Behind a robot cell's frame, a linear vibrator that runs at 100 Hz needs a seat in the open, where operators pull out a trough and may lean on it. Taking the frame bracket's upright rear face as x 0, the lane's middle as y 0 and heights from the seat's top, the bracket has M4 threads at y ±16, 18 mm down, and the vibrator's four rubber feet have M4 threads, reached from below, at x 20 and 56, y ±18. With a hand on it the vibrator presses down with 120 N at x 38; there is room for 75 mm of width and 35 mm of height below the top, and 200 are made a year.

The shelf is a short cantilever that must neither bend under a hand nor drum at 100 Hz. I fold it from one piece of 3 mm 304 stainless, which needs no paint where hands and parts would wear it off.

A front flange, 30 mm deep overall, stands against the bracket with two clearance holes for M4 screws. The two long edges are turned down to 21 mm and stiffen the top. They start 11 mm from the bracket, so they stay clear of the front bend. The front flange takes the whole bending down to its screws, where the holes leave 49 mm of width: 120 N x 38 mm / (49 x 3²/6) is about 62 MPa, well under the yield of some 200.

The top reaches 63 mm out, 7 mm past the outer feet. Four 4.5 mm holes let the feet be screwed on from below. Laser and brake make it without tooling.

The model, in build123d:

```python
"""Vibrator shelf, in the whole cell's coordinates: the bracket's rear face lies at x 520, the lane's middle at y -100 and the seat's top at z 72."""

from math import hypot
from build123d import *

BODY_TOP = 72
LANE_Y = -100
VIBRATOR_XS = (330, 558)
BOBBIN_SPOTS = [(x, y) for x in (-18, 18) for y in (-18, 18)]
SHELF_SEAT, SHELF_X, SHELF_END, SHELF_W, SHELF_H, SHELF_T, SHELF_FOOT = 520, 531, 583, 70, 21, 3, 32
CLEAR = {2.5: 2.9, 3: 3.4, 4: 4.5, 5: 5.5, 6: 6.6}
CENTRE = [(0, 0)]


def level(z):
    return Plane.XY.offset(z)


def shifted(spots, x, y):
    return [(a + x, b + y) for a, b in spots]


def drill(face, d, depth, spots=CENTRE):
    with Locations(face), Locations(*spots):
        Cylinder(d / 2, depth, align=(Align.CENTER, Align.CENTER, Align.MAX), mode=Mode.SUBTRACT)


def outline(corners):
    """A face through corners (x, y), or (x, y, radius) where one is rounded."""
    with BuildSketch(mode=Mode.PRIVATE) as sketch:
        Polygon(*(c[:2] for c in corners), align=None)
        for x, y, radius in (c for c in corners if len(c) == 3):
            fillet(sketch.vertices().sort_by_distance((x, y, 0))[0], radius)
    face = sketch.face()
    return face if face.normal_at().Z > 0 else -face


def rounded(xs, ys, radius):
    return [(xs[0], ys[0], radius), (xs[1], ys[0], radius), (xs[1], ys[1], radius), (xs[0], ys[1], radius)]


def oblong(xs, ys):
    return [corner[:2] for corner in rounded(xs, ys, 0)]


def leaf(face, corners, t, mode=Mode.ADD):
    extrude(face * outline(corners), amount=t, dir=face.z_dir, mode=mode)


def bend(face, a, b, angle, t):
    """Bends the sheet on face along a-b, at an inner radius of t, and gives the face of the flange that lies left of a-b."""
    start, end = face.from_local_coords(a), face.from_local_coords(b)
    along = (end - start).normalized()
    hinge = Axis(start + face.z_dir * (2 * t if angle > 0 else -t), along if angle > 0 else -along)
    revolve(Face(Wire.make_polygon([start, end, end + face.z_dir * t, start + face.z_dir * t])), hinge, abs(angle))
    swung = lambda v: v.rotate(Axis((0, 0, 0), hinge.direction), abs(angle))
    return Plane(hinge.position + swung(start - hinge.position), x_dir=along, z_dir=swung(face.z_dir))


def flange(face, a, b, angle, t, length):
    """A bend with a plain flange of that straight length."""
    new = bend(face, a, b, angle, t)
    leaf(new, oblong((0, hypot(b[0] - a[0], b[1] - a[1])), (0, length)), t)
    return new


SHELF_HOLES = [(LANE_Y - 16, 54), (LANE_Y + 16, 54)]
SEAT_FACE = Plane.YZ.offset(SHELF_SEAT - SHELF_T)
FRONT_BOBBINS, REAR_BOBBINS = (shifted(BOBBIN_SPOTS, x, LANE_Y) for x in VIBRATOR_XS)

t, side = SHELF_T, SHELF_W / 2 - 2 * SHELF_T
top, x0 = level(BODY_TOP - t), SHELF_SEAT + 2 * t
near, far = LANE_Y - side, LANE_Y + side
with BuildPart() as shelf:
    leaf(top, oblong((x0, SHELF_END), (near, far)), t)
    for a, b in (((SHELF_X, far), (SHELF_END, far)), ((SHELF_END, near), (SHELF_X, near))):
        flange(top, a, b, -90, t, SHELF_H - 2 * t)
    flange(top, (x0, near), (x0, far), -90, t, SHELF_FOOT - 2 * t - 2)
    drill(level(BODY_TOP), CLEAR[4], t, REAR_BOBBINS)
    drill(SEAT_FACE.offset(2 * t), CLEAR[4], t, SHELF_HOLES)

result = shelf.part
```
